A pilot flame relights the moving test flame of an oil tester each time it parks. This part shelters the pilot from draughts. Heights are from the top of the rail that carries it, on the axis of the gas tube.

- Rail: 10 mm wide, stainless; the axis lies 3 mm from its outer edge.
- Gas tube: 3 mm outside, coming up through the rail and ending 29.5 mm above it. Tube, rail and this part are silver brazed together.
- The test jet parks over the tube, within 1 mm of its axis, with its underside 43 mm up; it moves level and must pass freely.
- The side of a hot tray stands 17 mm from the axis.
- The flame burns propane at 50 mbar and needs air from below.
- Sits in a fume hood with a steady draught.
- 120 a year.

The flame needs a wall around it, air under it and an open top near the jet. A cup on a stem gives all three in one turned piece. It is 303 stainless, which stands the flame and takes silver braze.

The part is 38.5 mm high, so the jet passes 4.5 mm above it. The upper part is 14 mm across with a 1 mm wall and a chamber 22 mm deep. The tube ends 9 mm below its mouth, so the flame starts inside the shelter and rises out to the jet. The outside stays 10 mm from the tray.

A 6 mm stem lifts the cup 11.5 mm off the rail and just reaches the rail's outer edge, 3 mm from the axis. Two 2 mm holes through the floor, 4.5 mm from the axis, fall outside the stem, so air enters from below. The 3.1 mm centre bore leaves a narrow gap round the tube for the braze.

The part in FreeCAD (millimetres):

```python
"""Chimney."""

import FreeCAD as App
import Part
from FreeCAD import Vector

DOWN = Vector(0, 0, -1)
LEAD_IN = 0.5
CHIMNEY_D, CHIMNEY_WALL, CHIMNEY_STEM, CHIMNEY_H, CHIMNEY_ROOM = 14, 1, (6, 11.5), 38.5, 22
TUBE_D = 3


def level(points, z):
    return [(x, y, z) for x, y in points]


def holes(shape, d, depth, points, way=DOWN):
    return shape.cut([Part.makeCylinder(d / 2, depth, Vector(*p), way) for p in points])


def half_section(points):
    """Face of a turned piece from (radius, z) points."""
    corners = [Vector(r, 0, z) for r, z in points]
    return Part.Face(Part.makePolygon(corners + corners[:1]))


CHIMNEY_PROFILE = [
    (0, 0),
    (CHIMNEY_STEM[0] / 2, 0),
    (CHIMNEY_STEM[0] / 2, CHIMNEY_STEM[1]),
    (CHIMNEY_D / 2 - LEAD_IN, CHIMNEY_STEM[1]),
    (CHIMNEY_D / 2, CHIMNEY_STEM[1] + LEAD_IN),
    (CHIMNEY_D / 2, CHIMNEY_H),
    (0, CHIMNEY_H),
]
CHIMNEY_AIR = (2, [(-4.5, 0), (4.5, 0)])  # air holes in its floor

part = half_section(CHIMNEY_PROFILE).revolve(Vector(0, 0, 0), Vector(0, 0, 1), 360)
part = holes(part, CHIMNEY_D - 2 * CHIMNEY_WALL, CHIMNEY_ROOM, [(0, 0, CHIMNEY_H)])
part = holes(part, TUBE_D + 0.1, CHIMNEY_H, [(0, 0, CHIMNEY_H)])
part = holes(part, CHIMNEY_AIR[0], CHIMNEY_H - CHIMNEY_STEM[1], level(CHIMNEY_AIR[1], CHIMNEY_H))

result = part.removeSplitter()
Part.show(result)
```
